Under the rinse tank of an ultrasonic cleaner hang eight transducers with bare contacts at about 180 V. A box shuts them in. Please close its open front side; 20 a year.

The datum is the middle of the box's lower edge.

- A folded U of 1.5 mm stainless 304 makes the back and both ends. It is 340 mm long outside, and its two ends stop 95.5 mm in front of the box's middle.
- The tank's floor, also stainless 304, lies 65 mm up.
- A removable cover of about 1 kg closes the box from below. Its edge laps the outside of your part, with M4 screws at 130 mm to each side and 7.5 mm up. Once the cover is on, nobody can hold anything inside.
- The outer face must lie 97 mm in front of the middle, or the cover does not fit.
- The transducers come to 89 mm in front of the middle, and end 13 mm above the lower edge.

The gap is flat, so the part is a flat plate, 340 x 65 mm. Laser cut from 1.5 mm stainless 304, it fills exactly the space from the ends of the U at 95.5 mm to the face at 97 mm. It is welded to the U and to the tank's floor, both of the same steel, and passivated with them. Leaving this side as a separate plate keeps the rest of the box a simple U.

The cover's screws need threads that hold without a hand inside, and 1.5 mm of sheet has room for only two turns of M4. Two holes of 5.4 mm therefore take pressed-in M4 clinch nuts, 130 mm to each side and 7.5 mm up. They must be of age-hardened stainless steel, the kind sold for stainless sheet: ordinary ones are too soft to bite into 304, and would not hold. The nuts are 7.9 mm across, so they reach 11.5 mm up and stay under the transducers.

The load is small: four screws share the cover's 10 N.

The part in OpenSCAD (millimetres):

```openscad
// Skirt front, laid flat: y is the height over the box's lower edge,
// and z = 0 is the outer face, 97 mm in front of the box's middle.

$fn = 96;

BOTH = [-1, 1];
CLINCH_M4 = 5.4;
SKIRT_L = 340;
SKIRT_H = 65;
SKIRT_T = 1.5;
COVER_SCREWS = 260;
COVER_SCREW_Z = 7.5;
eps = 0.01;

COVER_SCREW_AT = [for (side = BOTH) [side * COVER_SCREWS / 2, COVER_SCREW_Z]];

// Round bores from z0 to z1.
module bore(d, z0, z1, places = [[0, 0]]) {
    for (p = places)
        translate([p[0], p[1], z0 - eps])
            cylinder(d = d, h = z1 - z0 + 2 * eps);
}

difference() {
    translate([-SKIRT_L / 2, 0, -SKIRT_T])
        cube([SKIRT_L, SKIRT_H, SKIRT_T]);
    bore(CLINCH_M4, -SKIRT_T, 0, COVER_SCREW_AT);
}
```
